- 10,000 a year, two for each racing drone, one on either side.
- Holds a whip antenna out from the body, at 43.5° above level.
- Datum: the point where the whip's axis meets the side panel's outer face; x outward, z up, mm.
- Whip: a 2.5 tube weighing 1 g, from 12 to 109.5 along the axis, cemented in. Its 1.1 coax is pushed up from inside, bare end first, through a 3.2 hole in the panel at z −0.2.
- Panel: 1.5 aluminium, with 2.2 × 6.5 tapping screws from inside at z −4.5 and −10.5.
- Load: about 0.1 N on the whip in a nose knock; in a crash the whip is bent over.

The steady load is tiny; crashes decide the material. PA6 without glass bends a long way before it breaks, so the holder gives with the whip.

The body is a flat web 4.4 thick, just wide enough for the two screws, with a triangular opening. It carries a 5.2 tube along the whip's axis. Both are symmetrical about the web's middle plane, so one moulding fits either side and the tool parts there.

The upper bore is 2.8 at the mouth and narrows to 2.55 at 12 along the axis, which guides in the 2.5 whip and leaves room for cement. Below that it steps to 1.9, a stop for the whip that still passes the coax. One stepped pin in the mould forms both.

The 1.7 screw pilots are drilled afterwards, 5.5 deep for 5 of screw. Two 6.6 collars ring the tube.

The part in build123d (millimetres):

```python
"""Whip holder."""

from math import cos, radians, sin, tan
from build123d import *

DRAFT = 0.6
PILOT = 1.7
BOSS = 4.4  # across the boss of a 2.2 tapping screw
WHIP_RISE = 43.5
WHIP_D = 2.5
SOCKET = (12, 24)
WHIP_COLLARS = [(13, 19.5), (22.5, SOCKET[1])]
HOLDER_SCREWS, HOLDER_DRILLED, WHIP_BORES = (-4.5, -10.5), 5.5, (WHIP_D + 0.3, 1.9)


def legs(corners):
    """For each corner (x, y, radius): its point, the unit vectors that come in and go out, and its radius."""
    points = [Vector(*c[:2]) for c in corners]
    return [(p, (p - points[k - 1]).normalized(), (points[(k + 1) % len(points)] - p).normalized(), (*corners[k], 0)[2]) for k, p in enumerate(points)]


def grown(corners, by):
    """The outline moved outward, with its corner radii."""
    hand = 1 if sum(a.cross(b).Z for _, a, b, _ in legs(corners)) > 0 else -1
    moved = []
    for p, a, b, r in legs(corners):
        q = p + Vector(a.Y + b.Y, -a.X - b.X) * (hand * by / (1 + a.dot(b)))
        moved.append((q.X, q.Y, r and max(r + (by if a.cross(b).Z * hand > 0 else -by), 0.2)))
    return moved


def outline(corners, plane=Plane.XY):
    """A face of straight lines with rounded corners."""
    spans = []
    for p, a, b, r in legs(corners):
        turn = radians(a.get_angle(b))
        back = r * tan(turn / 2)
        spans.append((p - a * back, p + (b - a).normalized() * (r / cos(turn / 2) - r) if back > 1e-6 else None, p + b * back))
    edges = []
    for k, (start, middle, end) in enumerate(spans):
        if middle is not None:
            edges.append(Edge.make_three_point_arc(start, middle, end))
        edges.append(Edge.make_line(end, spans[(k + 1) % len(spans)][0]))
    return Face(Wire(edges)).transform_shape(plane.reverse_transform)


def prism(corners, start, end, draft=0, plane=Plane.XY, mode=Mode.ADD):
    """Extrudes an outline from start to end along the plane's normal; it narrows toward the end by the draft."""
    first = outline(corners, plane.offset(start))
    if not draft:
        return extrude(first, amount=end - start, dir=plane.z_dir, mode=mode)
    return loft([first, outline(grown(corners, -abs(end - start) * tan(radians(draft))), plane.offset(end))], ruled=True, mode=mode)


def rod(d, start, end, places=((0, 0),), plane=Plane.XY, draft=0, mode=Mode.ADD):
    """Round pins along the plane's normal; they narrow toward the end by the draft."""
    length, way = abs(end - start), plane.z_dir * (1 if end > start else -1)
    seats = [Plane(plane.from_local_coords((x, y, start)), z_dir=way) for x, y in places]
    return add([Solid.make_cone(d / 2, d / 2 - length * tan(radians(draft)), length, s) if draft else Solid.make_cylinder(d / 2, length, s) for s in seats], mode=mode)


def bore(d, start, end, places=((0, 0),), plane=Plane.XY, draft=0):
    return rod(d, start, end, places, plane, draft, Mode.SUBTRACT)


FRONT = Plane.XZ  # sketches of x and z; its normal points along -y
SIDE = Plane.YZ  # sketches of y and z; its normal points outward, along +x
WHIP_AXIS = Plane((0, 0, 0), x_dir=(0, 1, 0), z_dir=(cos(radians(WHIP_RISE)), 0, sin(radians(WHIP_RISE))))


def holder_moulding():
    """Its origin is where the whip's axis meets the side panel."""
    foot = HOLDER_SCREWS[1] - 2.5
    with BuildPart() as holder:
        prism([(0, foot + 1), (tan(radians(WHIP_RISE)), foot), (6.2, foot, 1.5), (8, foot + 5), (14.5, 11), (11, 10.5), (0, -1.8)], -BOSS / 2, BOSS / 2, plane=FRONT)
        prism([(5.2, 1.2, 0.5), (6.8, -3.5, 0.5), (10.2, 6.2, 0.5)], -BOSS / 2, BOSS / 2, plane=FRONT, mode=Mode.SUBTRACT)
        rod(5.2, 3.5, SOCKET[1], plane=WHIP_AXIS)
        for start, end in WHIP_COLLARS:
            rod(6.6, start, end, plane=WHIP_AXIS)
        bore(WHIP_BORES[0], SOCKET[1], SOCKET[0], plane=WHIP_AXIS, draft=DRAFT)
        bore(WHIP_BORES[1], SOCKET[0], 0, plane=WHIP_AXIS, draft=DRAFT)
    return holder.part


moulding = holder_moulding()
with BuildPart() as holder:
    add(moulding)
    bore(PILOT, 0, HOLDER_DRILLED, [(0, z) for z in HOLDER_SCREWS], SIDE)

result = holder.part
```
